- For lifting the back end of a 55 kg robot round by hand: about 230 N upward.
- Datum: the outer face of a 4 mm aluminium bracket that leads the pull into the hull.
- A 3 mm plastic cover lies on the bracket and must not be squeezed. It has two 18 mm holes, 172 mm apart, for whatever comes through.
- M5 x 10 screws come through the bracket from behind, at the middle of each hole.
- Between the holes sit an emergency stop with a 30 mm head, which stands 21 mm out from the cover, and two sockets. All must stay within reach.
- A gloved hand must fit behind the grip.
- Outdoors, in all weathers.
- 150 a year.

One bent rod does this without welds: 8 mm stainless 304, which needs no coating and is polished to look like chrome.

The ends are upset to feet 16 mm across and 4 mm high. They pass through the cover's 18 mm holes and seat on the bracket, so the plastic carries nothing. Each foot is tapped M5, 12 mm deep.

The legs run 27 mm straight out, then turn up by 70° for 51 mm. The bar ends about 44 mm out and 48 mm up. That leaves some 37 mm behind it for a gloved hand, and keeps it above the stop button and the sockets. Bends have a 12 mm radius.

The weakest place is just above a foot, where the tapped hole hollows the rod. Each leg carries 115 N at a lever of 40 mm, so 4.6 N m on a section of 42.6 mm³, or about 110 MPa. 304 yields at about 205 MPa, so the handle suits lifting one end, not hoisting the whole robot.

The part in CadQuery (millimetres):

```python
"""Handle. Its feet on z = 0, its bar toward +y."""

import math
import cadquery as cq

SIDES = (-1, 1)  # left, right; every _Y below is a distance from the middle plane
HANDLE_D = 8
HANDLE_Y = 86
HANDLE_R = 12
HANDLE_FOOT, HANDLE_LEG, HANDLE_BEND = 27, 51, 70
HANDLE_TAP, HANDLE_HEAD = 12, (16, 4)  # each foot is upset to a flange, across and high


def step(point, heading, length):
    """The point that lies a length away in the side view; points are (z, y), and headings are degrees from +Z toward +Y."""
    return (point[0] + length * math.cos(math.radians(heading)), point[1] + length * math.sin(math.radians(heading)))


z, y = step((HANDLE_FOOT, 0), HANDLE_BEND, HANDLE_LEG)
leg = [(HANDLE_Y, 0, 0), (HANDLE_Y, 0, HANDLE_FOOT), (HANDLE_Y, y, z)]
corners = [cq.Vector(*p) for p in leg + [(-x, y, z) for x, y, z in leg[::-1]]]
path = cq.Wire.makePolygon(corners).fillet(HANDLE_R)
feet = [(s * HANDLE_Y, 0) for s in SIDES]

handle = cq.Workplane("XY").moveTo(HANDLE_Y, 0).circle(HANDLE_D / 2).sweep(path)
flanges = cq.Workplane("XY").pushPoints(feet).circle(HANDLE_HEAD[0] / 2).extrude(HANDLE_HEAD[1])
taps = cq.Workplane("XY").pushPoints(feet).circle(5 / 2).extrude(HANDLE_TAP)

result = handle.union(flanges).cut(taps)
```
